Hydraulic head of a riveting gun: 265 bar peak, 10 kN pushing back on its nose, 600 a year. Zero is where the oil tube's axis meets the pull axis; forward is positive.

- Pull piston 28 mm, front face at 7, travels 21 back; rod 16.
- Retaining ring 27 × 3 at 7 to 10; rod seal 24 mm, 10 to 16; bush 18 × 8 from 18; wiper 22 mm from 26.
- Nose housing M26 × 1, shoulder at 38. Rear cap M31 × 1, shoulder at -62.
- Clamps 8 wide: 30 mm bore from 22, 38 mm bore from -44.
- Oil tube M16 × 1 from below, 9° off square. Socket mouth 29.5 below zero, along the tube; floor 10 deeper.
- Grip rim 21.5 below the axis; 3 mm dowel parallel to the tube, 24 behind it.
- Bleed screw M6; air elbow M5 near -50.
- Trigger sensor 4 × 12, facing forward at 18.7, 10.8 right, 17.8 below.

The nose points 9° upward.

High pressure in something held by hand points to 7075. A 67 mm blank is turned, the keel underneath is milled, and the bore is honed and hard anodised for the seals.

The barrel is 38 mm outside. With 265 bar in the 28 mm bore, the inner wall sees 90 MPa. The front is stepped from the seal seat out to the wiper, so seal and ring enter from behind, bush and wiper from the front. The weakest ring is the thread relief there, 24.6 over 22 mm: 10,000 / 95 = 105 MPa.

The oil tube needs more depth than the wall has. A 28 mm wide keel carries a round stub, 23.5 mm across, for its socket. A 3.5 mm port leads from the socket into the bore ahead of the piston seal.

With the nose raised, air gathers at the front top of the oil room, so the bleed hole is there, at 3.5 mm. The sensor sits in the keel's front, with a slot for its lead and a set screw from the far side.

The model, in FreeCAD:

```python
"""Head, drawn from the brief's zero with z forward along the nose and x down. u is the place along the nose, w the height above its axis."""

import math
import FreeCAD as App
import Part
from FreeCAD import Vector

AXIS_Z = 234  # where the nose axis crosses the oil tube's axis
TILT = 9  # the nose points upward
HEAD = App.Placement(Vector(0, 0, AXIS_Z), App.Rotation(Vector(0, 1, 0), -TILT))
TO_X = App.Placement(Vector(0, 0, 0), App.Rotation(Vector(0, 1, 0), 90))
BARREL = HEAD * TO_X  # the head's own coordinates: z is u, x is -w
SOCKET_DEPTH, SOCKET_D, SOCKET_THREAD, SOCKET_CORE = 29.5, 16, 8, 10  # the oil tube's seat under the head
SOCKET_Z = AXIS_Z - SOCKET_DEPTH
GRIP_TOP_W = -21.5  # the rim, just clear of the head
KEY_X = -24
KEY_FOOT = 203
OIL_BORE = 28
PULL_ROD = 16
BARREL_D, HEAD_REAR, HEAD_FRONT, NECK_D, NOSE_THREAD, CAP_M = 38, -62, 38, 30, 26, 31
KEEL_U, KEEL_HALF, KEEL_W, STUB_D, STUB_W, KEEL_BLANK = (-35.5, 18), 14, GRIP_TOP_W + 0.5, 23.5, -31.5, 67
FRONT_CLAMP_U = 22
CLAMP_T = 8
BORE_END = 10
PISTON_FRONT = 7
SEAL_RING_D, SEAL_HEEL, BUSH_U, SCRAPER_U, SCRAPER_D = 27, 16, 18, 26, 22
OIL_PORT_X, OIL_PORT_D, BLEED_U, BLEED_FLAT, ELBOW_U, ELBOW_FLAT = 2.75, 3.5, 3.5, 18, -50.5, 18.3
SENSOR_D = 4
SENSOR_L = 12
SENSOR_Y = -10.8
SENSOR_W = -17.8
SENSOR_SCREW_U, LEAD_SLOT, LEAD_SLOT_U = 12.5, 3, (-1, 5.5)  # a set screw from the far side holds it
HEAD_OUTER = (HEAD_REAR, (BARREL_D, KEEL_U[0], 0.5, 0), (KEEL_BLANK, KEEL_U[1]), (NECK_D + 3, FRONT_CLAMP_U, 0, 0.3),
              (NECK_D, FRONT_CLAMP_U + CLAMP_T, 0, 0.4), (NOSE_THREAD - 1.4, 32), (NOSE_THREAD, HEAD_FRONT, 0, 0.5))
HEAD_INNER = (HEAD_REAR, (CAP_M + 0.5, HEAD_REAR + 3.7, 0.3, 0), (CAP_M, HEAD_REAR + 7.7), (CAP_M + 0.4, HEAD_REAR + 9.2),
              (OIL_BORE, PISTON_FRONT, 0.6, 0), (SEAL_RING_D, BORE_END), (24, SEAL_HEEL, 0.3, 0), (PULL_ROD + 0.3, BUSH_U),
              (18, SCRAPER_U, 0, 0.3), (SCRAPER_D, HEAD_FRONT))


def corners(contour, bore=False):
    """A contour's corners as (diameter, z)."""
    z, out, sign = contour[0], [], 2 if bore else -2
    for d, end, *breaks in contour[1:]:
        a, b = breaks or (0, 0)
        for p in [(d + sign * a, z), (d, z + a), (d, end - b), (d + sign * b, end)]:
            if not out or math.dist(p, out[-1]) > 1e-9:
                out.append(p)
        z = end
    return out


def half_section(outer, inner):
    """The face that a turned piece is revolved from."""
    outer = corners(outer)
    ring = outer + corners(inner, True)[::-1] + outer[:1]
    return Part.Face(Part.makePolygon([Vector(d / 2, 0, z) for d, z in ring]))


def hole(at, along, d, depth):
    """The room of a flat-ended hole."""
    return Part.makeCylinder(d / 2, depth, Vector(*at), Vector(*along))


def tapped(at, along, d, depth, pitch, beyond=1.5):
    """The room of a blind thread, and of its core hole beyond it."""
    return hole(at, along, d, depth).fuse(hole(at, along, round(d - pitch, 1), depth + beyond))


def keel_section(z, r=8.2):
    """The barrel's circle and the keel's flanks, with the cutter's radius r between them."""
    barrel_r = BARREL_D / 2
    cy = KEEL_HALF + r
    cx = math.sqrt((barrel_r + r) ** 2 - cy ** 2)
    centre = Vector(cx, cy, 0)
    on_barrel = centre * (barrel_r / (barrel_r + r))
    on_flank = Vector(cx, KEEL_HALF, 0)
    middle = centre + ((on_barrel - centre) + (on_flank - centre)).normalize() * r
    right = [Vector(p.x, p.y, z) for p in (on_barrel, middle, on_flank, Vector(-KEEL_W, KEEL_HALF, 0))]
    left = [Vector(p.x, -p.y, z) for p in right]
    edges = [
        Part.Arc(right[0], Vector(-barrel_r, 0, z), left[0]),
        Part.Arc(left[0], left[1], left[2]),
        Part.LineSegment(left[2], left[3]),
        Part.LineSegment(left[3], right[3]),
        Part.LineSegment(right[3], right[2]),
        Part.Arc(right[2], right[1], right[0]),
    ]
    return Part.Face(Part.Wire([e.toShape() for e in edges]))


SOCKET = BARREL.inverse() * App.Placement(Vector(0, 0, SOCKET_Z), App.Rotation())  # in the head's own coordinates; z runs up the oil tube
KEY_DEPTH = KEY_FOOT + 10.5 - SOCKET_Z

front = KEEL_U[1]
keel = keel_section(HEAD_REAR).extrude(Vector(0, 0, HEAD_FRONT - HEAD_REAR))
keel = keel.fuse(hole((-KEEL_W, 0, SOCKET.Base.z), (1, 0, 0), STUB_D, KEEL_W - STUB_W)).removeSplitter()

head = half_section(HEAD_OUTER, HEAD_INNER).revolve(Vector(0, 0, 0), Vector(0, 0, 1), 360)
head = head.common(keel)

for room in (
    hole((0, 0, 0), (0, 0, -1), STUB_D + 2, 4.5),
    tapped((0, 0, 0), (0, 0, 1), SOCKET_D, SOCKET_THREAD, 1, SOCKET_CORE - SOCKET_THREAD),
    hole((OIL_PORT_X, 0, 0), (0, 0, 1), OIL_PORT_D, 20),
    hole((KEY_X, 0, 0), (0, 0, 1), 2.97, KEY_DEPTH),
):
    head = head.cut(room.transformed(SOCKET.toMatrix()))

for u, seat, d, face in ((BLEED_U, BLEED_FLAT, 6, 12), (ELBOW_U, ELBOW_FLAT, 5, 12)):
    head = head.cut(hole((-seat, 0, u), (-1, 0, 0), face, 3))
    head = head.cut(hole((-seat, 0, u), (1, 0, 0), d, 7))

head = head.cut(hole((-SENSOR_W, SENSOR_Y, front), (0, 0, -1), SENSOR_D + 0.1, SENSOR_L))  # the sensor's seat

# its lead leaves sideways
slot_y = SENSOR_Y + LEAD_SLOT / 2
slot_r = LEAD_SLOT / 2
low, high = LEAD_SLOT_U
x0, x1 = -SENSOR_W - slot_r, -SENSOR_W + slot_r
slot = Part.Wire([e.toShape() for e in (
    Part.LineSegment(Vector(x1, slot_y, low), Vector(x1, slot_y, high)),
    Part.Arc(Vector(x1, slot_y, high), Vector(-SENSOR_W, slot_y, high + slot_r), Vector(x0, slot_y, high)),
    Part.LineSegment(Vector(x0, slot_y, high), Vector(x0, slot_y, low)),
    Part.Arc(Vector(x0, slot_y, low), Vector(-SENSOR_W, slot_y, low - slot_r), Vector(x1, slot_y, low)),
)])
head = head.cut(Part.Face(slot).extrude(Vector(0, -8, 0)))

for y, d in ((SENSOR_Y, 3), (SENSOR_Y + 8, 3.3)):
    head = head.cut(hole((-SENSOR_W, y, SENSOR_SCREW_U), (0, 1, 0), d, 30))

result = head.removeSplitter()
Part.show(result)
```
